A drone's lift motor is cooled by a ring that turns with its bell at up to 2,200 rpm and sucks air up through the windings. Heights count from the bell's top face. The bell is 176 mm across and reaches 30 mm down; its roof has twelve 16 mm vents on a 70 mm radius, the first at 15° to the blade clamp's length, and four 4 mm screw holes on a 56 mm radius at 45°. Above it the clamp, 62 mm wide, rocks 5° each way about a cross pin at 40 mm. Its underside is at 14 mm and runs 84 mm each way from the axis; two 16 mm bosses at ±66 mm hang down to 8 mm. The hoop that holds the pin stands on two feet, 24 × 11 mm, centred 37.7 mm to either side. In the middle a hub and shaft head rise to 9.5 mm. Rain reaches everything. Yearly quantity: 240.

Thirty-six vanes inside a closed rim can't be milled or simply moulded, so the ring is sintered in PA12.

It works as a centrifugal fan. Eight of the vents open into it; the other four lie under the clamp. The vanes run from 80 mm radius out to the rim at 105 mm, where two slots 2 mm high let the air out. They open about 2400 mm², but the trough's ends shut off eight of the 36 gaps between the vanes. That leaves about 1850 mm² against 1600 mm² of vents, so the rim doesn't choke the flow.

A trough without a floor would leave the four vents under the clamp open to the outside, and the fan would also draw air down through their 800 mm², past the windings. So the trough has a 2 mm floor on the bell's roof over each of these vents, from 9 mm beside the clamp's centre line out to the trough's side wall. In its inner edge, at the vent's middle, a notch 3 mm wide and 3 mm long reaches over the vent and drains the rain from the bell's roof. The four notches leave only about 22 mm² open. At 5° the clamp's bosses come down to 1.7 mm, below the floors' top, but they reach only 8 mm to either side and pass between the floors with 1 mm to spare on each side.

The clamp needs room to rock. A trough is sunk into the top, with ledges at 6.7 mm under the jaws' ends, which come down to 6.8 mm at 5°. Between the ledges and the four floors it is open to the bell, for bosses, hub and shaft head. Slots clear the hoop's feet by 0.4 mm.

The skirt slips over the bell with 0.3 mm all round, and four bosses take tapping screws from below. The rim runs at 24 m/s, which stresses it by under 1 MPa.

CAD program (CadQuery, mm):

```python
"""Upper fan ring. The bell's top face is at z = 50, and the blade clamp lies along x."""

from math import cos, radians, sin
import cadquery as cq

TAPPER_PILOT = 2.7
BELL_D = 176
BELL_TOP = 50
BELL_VENT_R = 70
BELL_VENT_D = 16
FAN_SCREW_R = 56
UPPER_FAN_D = 210
FAN_FOOT = 40
FAN_RIM = 60
FAN_TOP = 63
FAN_VANES = 36
PIN_Z = 90
LUG_GAP = 64.4
LUG_T = 11
HOOP_W = 24
CLAMP_W = 62
CLAMP_Z = 64
PIVOT_X = 66
PIVOT_BOSS_D = 16
JAW_X = 84
UPPER_TEETER = 5


def at_z(z):
    return cq.Workplane("XY", origin=(0, 0, z))


def block(length, width, low, high, r):
    """A block centred on the z axis, with its upright edges rounded."""
    return at_z(low).box(length, width, high - low, centered=(True, True, False)).edges("|Z").fillet(r)


def turned(profile):
    """A profile (r, z) revolved about z."""
    return cq.Workplane("XZ").polyline(profile).close().revolve(360, (0, 0), (0, 1))


d = UPPER_FAN_D
slots = [(50, 52), (55, 57)]
teeter = UPPER_TEETER

r, skirt = d / 2, BELL_D / 2 + 0.3
stop_z = round(PIN_Z - (PIN_Z - CLAMP_Z) * cos(radians(teeter)) - JAW_X * sin(radians(teeter)) - 0.05, 1)

ring = turned([
    (skirt, FAN_FOOT), (skirt + 2, FAN_FOOT), (r, FAN_FOOT + 8), (r, FAN_RIM - 1), (r - 2, FAN_RIM + 0.3), (45, FAN_TOP), (0, FAN_TOP),
    (0, FAN_TOP - 2), (45, FAN_TOP - 2), (r - 2, FAN_RIM - 1.7), (r - 2, FAN_FOOT + 9.5), (skirt, FAN_FOOT + 2.5),
])
for low, high in slots:
    ring = ring.cut(at_z(low).circle(r + 1).circle(r - 3).extrude(high - low))

vane = (
    cq.Workplane("XZ")
    .polyline([(80, BELL_TOP), (skirt, BELL_TOP), (skirt, FAN_FOOT + 1), (r - 0.2, FAN_FOOT + 8.5), (r - 0.2, FAN_RIM - 1.2), (80, FAN_RIM)])
    .close()
    .extrude(0.8, both=True)
    .val()
)
vanes = cq.Workplane("XY").polarArray(0, 0, 360, FAN_VANES).eachpoint(lambda loc: vane.moved(loc))
ring = ring.union(vanes)

# a trough in which the blade clamp rocks
trough = block(2 * (JAW_X + 6), CLAMP_W + 6, BELL_TOP, FAN_TOP, 5).intersect(
    turned([(0, BELL_TOP), (r - 2, BELL_TOP), (r - 2, FAN_RIM - 0.5), (45, FAN_TOP - 1), (0, FAN_TOP - 1)])
)
ring = (
    ring.union(trough)
    .cut(block(2 * (JAW_X + 4), CLAMP_W + 2, stop_z, FAN_TOP + 1, 3))
    .cut(block(2 * (PIVOT_X + PIVOT_BOSS_D / 2 + 2), CLAMP_W - 4, BELL_TOP, FAN_TOP, 3))
)

# a floor over each of the four vents under the blade clamp, beside the clamp's bosses,
# with a notch that drains the bell's roof
vent_x = BELL_VENT_R * cos(radians(15))
edge, wall = PIVOT_BOSS_D / 2 + 1, CLAMP_W / 2 - 1
floors = at_z(BELL_TOP).rarray(2 * vent_x, edge + wall, 2, 2).rect(BELL_VENT_D + 4, wall - edge).extrude(2)
notches = at_z(BELL_TOP).pushPoints([(-vent_x, 0), (vent_x, 0)]).rect(3, 2 * (edge + 3)).extrude(2)
ring = ring.union(floors).cut(notches)

fan_screws = at_z(BELL_TOP).polarArray(FAN_SCREW_R, 45, 360, 4)
ring = ring.union(fan_screws.circle(9 / 2).extrude(FAN_TOP - BELL_TOP - 1, combine=False))
ring = ring.cut(fan_screws.circle(TAPPER_PILOT / 2).extrude(10.5, combine=False))

lugs = (
    at_z(BELL_TOP)
    .pushPoints([(0, side * (LUG_GAP + LUG_T) / 2) for side in (-1, 1)])
    .rect(HOOP_W + 0.8, LUG_T + 0.8)
    .extrude(FAN_TOP + 1 - BELL_TOP)
)
result = ring.cut(lugs)
```
